A microscope stage has two hand-driven motions, and I want one toothed part to serve both. All dimensions are from the pinion's axis; both pinions are steel, module 0.5, 20° pressure angle, 4 mm wide.

| | Sideways | Fore and aft |
|---|---|---|
| Pinion teeth | 20 | 28 |
| Pinion position from the part's middle | ±37.5 mm | -22.5 to +27.5 mm |
| Line of two M2 threads, 70 mm apart | 8.9 mm | 10.9 mm |
| Nearest wall behind | 13 mm | none, but M3 screw heads at 15.4 mm |
| Pinion's teeth, measured down from the face that the part hangs under | 0.7 to 4.7 mm | 0.3 to 4.3 mm |

The part hangs under a flat face in both places. Sideways, only 4.7 mm is free below that face, fixings included. The fitter must be able to push the part into mesh to take out backlash.

Stops elsewhere end the travel, but a user may put 0.2 N m on the 20-tooth pinion: 200 / 5 = 40 N. Greased, indoors, 8,000 parts a year.

The sideways motion decides the length: the pinion reaches 37.5 mm from the middle. A bar 85 mm long with 53 gaps has its last gap more than 3 mm beyond that, and it covers the shorter motion too.

With 4.7 mm of height free, I make the bar 4 mm thick, as wide as the pinions. They sit slightly lower than the bar, so 3.3 mm of the width meshes sideways and 3.7 mm fore and aft. The screw heads sink into counterbores 1.8 mm deep, so nothing stands below it. It is 8 mm from tooth tips to back, which leaves about 0.6 mm to the wall.

The two holes are 2.5 mm for M2 screws, so the bar shifts 0.25 mm each way while the fitter sets the mesh. They lie 4 mm behind the pitch line, clear of the tooth roots.

Brass mills cleanly and runs quietly on steel. At 40 N a tooth sees about 40 / (0.5 x 3.3 x 0.48) = 51 MPa.

The model, in build123d:

```python
"""Stage rack. The origin is on the pitch line, at mid-length and mid-thickness; Z points up to the face that the rack hangs under.
With the screws central in their holes, the pinion's axis is at x = -4.9 (20 teeth) or x = -6.9 (28 teeth)."""

from math import pi, radians, tan
from build123d import *

UP = (0, 0, 1)
SIDES, CUT = (1, -1), Mode.SUBTRACT
MODULE, BACKLASH, PRESSURE_ANGLE = 0.5, 0.05, 20  # the same for the rack and both pinions


def holes(d, depth, along, places, **more):
    return [dict(at=at, along=along, d=d, depth=depth, **more) for at in places]


STAGE_RACK = (85, 8, 4)
STAGE_RACK_HOLES = holes(2.5, 5, UP, [(4, s * 35, -2) for s in SIDES], seat=(4.5, 1.8))


def turned(*outline, mode=Mode.ADD):
    """Revolves an outline of (diameter, z) about Z; a third number rounds that corner."""
    with BuildSketch(Plane.XZ) as section:
        figure([(d / 2, *rest) for d, *rest in outline])
    revolve(section.sketch, Axis.Z, mode=mode)


def figure(corners):
    """A polygon in the open sketch; a third number rounds that corner."""
    with BuildSketch() as flat:
        Polygon(*[c[:2] for c in corners], align=None)
        for x, y, r in (c for c in corners if len(c) == 3):
            fillet(flat.vertices().sort_by_distance((x, y, 0))[0], r)
    add(flat.sketch)


def oblong(x0, x1, y0, y1, *r):
    return [(x0, y0, *r), (x1, y0, *r), (x1, y1, *r), (x0, y1, *r)]


def prism(corners, start, end, draft=0, plane=Plane.XY, mode=Mode.ADD, blend=0):
    """Extrudes a polygon from start to end along the plane's normal; it narrows by the draft, and blend rounds its far edges."""
    with BuildSketch(plane.offset(start)) as section:
        figure(corners)
    solid = extrude(section.sketch, end - start, taper=draft, mode=Mode.PRIVATE).solid()
    if blend:
        solid = solid.fillet(blend, solid.faces().sort_by(Axis((0, 0, 0), plane.z_dir * (end - start)))[-1].edges())
    add(solid, mode=mode)


def block(x0, x1, y0, y1, z0, z1, mode=Mode.ADD):
    prism(oblong(x0, x1, y0, y1), z0, z1, mode=mode)


def drill(table):
    """Cuts a table of holes, with their points, threads, countersinks and counterbores."""
    cutters = []
    for h in table:
        d, depth = h.get("ream", h["d"]), h["depth"]
        mouth = [(d, -1)]
        if "tap" in h or "seat" in h:
            wide, deep = h.get("seat") or (h["tap"], h["tap_depth"])
            mouth = [(wide, -1), (wide, deep), (d, deep)]
        if "countersink" in h:
            mouth = [(h["countersink"], -1), (h["countersink"], 0), (d, (h["countersink"] - d) / 2)]
        with BuildPart() as cutter:
            turned((0, -1), *mouth, (d, depth), (0, depth + 0.3 * d))
        cutters.append(Plane(h["at"], z_dir=h["along"]).location * cutter.part)
    add(cutters, mode=CUT)


def rack_gaps(length):
    return 2 * int(length / (2 * pi * MODULE) - 0.5) + 1


def rack(length, depth, width):
    """A rack along Y, its pitch line at x = 0 and its teeth toward -X."""
    block(-MODULE, depth - MODULE, -length / 2, length / 2, -width / 2, width / 2)
    half = [(x, (pi * MODULE / 2 + BACKLASH) / 2 - x * tan(radians(PRESSURE_ANGLE))) for x in (-1.2 * MODULE, 1.25 * MODULE)]
    with BuildSketch() as gaps:
        with GridLocations(0, pi * MODULE, 1, rack_gaps(length)):
            Polygon(*[(x, -y) for x, y in half], *half[::-1], align=None)
    extrude(gaps.sketch, width, both=True, mode=CUT)


with BuildPart() as p:
    rack(*STAGE_RACK)
    drill(STAGE_RACK_HOLES)

result = p.part
```
